Under a drone's tail, a radio and wiring sit between two decks and need shelter from spray and dust. Design the cover that closes this space from below and behind. Origin on the ground under the drone's load hook; x left, y aft, z up, mm.

- Upper deck: underside z = 391. Lower deck: underside z = 348, with screw heads 1.7 below it. Its edges are at x = ±71.3 ahead of the arm hinges and y = 259 between them; under the hinges it reaches x = ±78 and y = 265. A notch across x = ±11, from y = 240 aft, lets the arming switch pass.
- Fixing points above the lower deck: M3 threads at (±25, 246), and pilot holes for 2.9 tapping screws at (±59, 214).
- Front neighbour: a panel leaning 9° aft, its rear face passing y = 171 at z = 268.
- Arm hinges fill both rear corners from z = 350 to 391. Their inner rear corners are at (±48.2, 259.3), and the arms leave sideways. From each of these corners a lock lug runs aft past y = 267, at z = 359 to 377. The arms fold forward about (±80.6, 225.9), and at the same height a heel on each sweeps a radius of 9.2 round that axis.
- An M10 arming switch faces aft at x = 0, z = 368; its nut needs a wall under 4 mm.
- Keep within x = ±75 and y = 267.
- 150 a year; removable from below.

A tray with a slanted front, two open corners and sunk screws would need a complicated mould, and 150 a year don't justify one. I print it in PA12 powder with 1.6 mm walls.

The tray's underside is at z = 339, which leaves room for the screw heads under the lower deck. Its walls rise to 0.3 mm below the upper deck, and the front edge follows the leaning panel with the same gap. At the rear corners, from y = 218 aft, the walls stop at z = 345.8 to make room for the hinges and arms. The folding arm's heel then passes the end of the tall side wall with 1.4 mm to spare; a wall that ran on to y = 220 would leave only 0.04 mm, and a print can be 0.3 mm out. The low walls leave a slot under the lower deck at each corner, 2.2 mm high and some 60 mm long, which would let in spray and dust. I close it with a strip of soft closed-cell foam, 5 mm wide and 10 mm high, glued to the tray's floor along the inside of these walls; the deck squeezes it to 7.4 mm. The strip starts at y = 210, since the deck's edge stands 0.6 mm off the tall side wall and spray could run down there, and it ends at x = ±44, past the hinge block's corner. The model below is the printed tray alone, without the foam. Beside each hinge the back wall thickens to 2.9 mm and closes up to 0.4 mm from the lock lug and 0.9 mm from the block's corner, where a plain 1.6 wall would leave over 2 mm.

Four bosses reach up to the lower deck. Each has a 7 mm well for the screw head and a 3 mm floor, so tightening presses solid plastic against the deck and doesn't bend the tray. The switch gets a 10.3 hole.

CAD program (build123d, mm):

```python
"""Tail cover."""

from build123d import *

CLEAR = {2: 2.4, 2.5: 2.9, 3: 3.4, 4: 4.5}
SIDES = (1, -1)
HALF_WIDTH, PANEL_T, DECK_T, WALL = 75, 1.5, 2, 1.6
INSIDE = HALF_WIDTH - PANEL_T
FLOOR_Z, MAIN_Z, POST_LENGTH = 268, 391, 41  # undersides of floor and main deck
MAIN_TOP = MAIN_Z + DECK_T
TAIL_Z = MAIN_Z - POST_LENGTH - DECK_T
BAY_BACK = 171
BACK_TILT = 9
TAIL_COVER_Z, TAIL_COVER_BACK, TAIL_COVER_GAP = 339, 263, 0.4
TAIL_POSTS = [(s * 25, 246) for s in SIDES]
WEB_X = 59
WEB_Y = (152, 214)
WELL_D = 7
WELL_FLOOR = 3
FRONT_ROOT = (68, -133)
FRONT_HEADING = -36
REAR_ROOT = (74, 249)
REAR_HEADING = 16
BLOCK_LENGTH, BLOCK_HALF, BLOCK_TOP = 22, 17, 18
BLOCK_FOOT = POST_LENGTH - BLOCK_TOP


def both_sides(half):
    """A closed outline from its half at +x."""
    return [*half, *[(-x, y) for x, y in reversed(half)]]


def facing(point, way):
    return Location(Plane(point, z_dir=way))


def spot(place, x=0, y=0, z=0):
    return (place * Pos(x, y, z)).position


OVER = Rot(180, 0, 0)
HEADINGS = (FRONT_HEADING, 180 - FRONT_HEADING, REAR_HEADING, 180 - REAR_HEADING)
ROOTS = [(s * x, y, z) for (x, y), z in ((FRONT_ROOT, MAIN_TOP + BLOCK_FOOT), (REAR_ROOT, MAIN_Z - BLOCK_FOOT)) for s in SIDES]
ARMS = [Pos(*root) * Rot(0, 0, heading) for root, heading in zip(ROOTS, HEADINGS)]
FOLD_WAY = (1, -1, -1, 1)  # 1 folds anticlockwise, seen from above
HINGES = [arm if way > 0 else arm * OVER for arm, way in zip(ARMS, FOLD_WAY)]
BACK_PANEL = Pos(0, BAY_BACK, FLOOR_Z) * Rot(90 - BACK_TILT, 0, 0)


def on_hinge(k, u, v):
    return tuple(spot(HINGES[k], u, v))[:2]


WEB_HOLES = [(s * WEB_X, y) for y in WEB_Y for s in SIDES]
UP, DOWN = (Align.CENTER, Align.CENTER, Align.MIN), (Align.CENTER, Align.CENTER, Align.MAX)


def outline(points, radius=0, mode=Mode.ADD):
    """A polygon in the open sketch, with its corners rounded."""
    area = sum(a[0] * b[1] - a[1] * b[0] for a, b in zip(points, [*points[1:], points[0]]))
    face = Face(Wire.make_polygon(points if area > 0 else points[::-1]))
    add(face.fillet_2d(radius, face.vertices()) if radius else face, mode=mode)


def bores(places, d, depth):
    """Flat-bottomed holes that go down from each place."""
    with Locations(*places):
        Cylinder(d / 2, depth, align=DOWN, mode=Mode.SUBTRACT)


plan, screws = both_sides([(INSIDE, BAY_BACK), (INSIDE, 246), (62, TAIL_COVER_BACK)]), TAIL_POSTS + WEB_HOLES[2:]
with BuildPart() as cover:
    with BuildSketch(Plane.XY.offset(TAIL_COVER_Z)) as base:
        outline(plan)
    extrude(amount=MAIN_Z - TAIL_COVER_Z - 0.3)
    chamfer(cover.edges().group_by(Axis.Z)[0], 1)
    with BuildSketch(Plane.XY.offset(TAIL_COVER_Z + WALL)):
        add(Pos(0, 0, -TAIL_COVER_Z) * base.sketch)
        offset(amount=-WALL, kind=Kind.INTERSECTION)
    extrude(amount=60, mode=Mode.SUBTRACT)
    split(bisect_by=Plane(BACK_PANEL).offset(-0.3), keep=Keep.BOTTOM)
    with BuildSketch(Plane.XY.offset(TAIL_Z - 2.2)):  # corners open for the hinge blocks and the arms' heels; glued foam shuts the slot under the deck
        with Locations(*[(s * 68, 248) for s in SIDES]):
            Rectangle(42, 60)
    extrude(amount=60, mode=Mode.SUBTRACT)
    # the back wall thickens to close up to each block and to the tail deck
    corner_x, corner_y = on_hinge(2, -BLOCK_LENGTH, -BLOCK_HALF)
    inner, sill = corner_y + 2 * TAIL_COVER_GAP, TAIL_COVER_Z + 1
    for x, width, top in ((corner_x - TAIL_COVER_GAP - 2, 4, MAIN_Z - 0.3), (corner_x + 4, 16, TAIL_Z - 2.2)):
        with Locations(*[(s * x, (inner + TAIL_COVER_BACK) / 2, sill) for s in SIDES]):
            Box(width, TAIL_COVER_BACK - inner, top - sill, align=UP)
    with Locations(*[(x, y, TAIL_COVER_Z) for x, y in screws]):
        Cylinder(WELL_D / 2 + WALL, TAIL_Z - TAIL_COVER_Z, align=UP)
    bores([(x, y, TAIL_Z - WELL_FLOOR) for x, y in screws], WELL_D, 10)
    bores([(x, y, TAIL_Z) for x, y in screws], CLEAR[3], WELL_FLOOR)
    bores([facing((0, TAIL_COVER_BACK, ROOTS[2][2]), (0, 1, 0))], 10.3, WALL)  # arming switch

result = cover.part
```
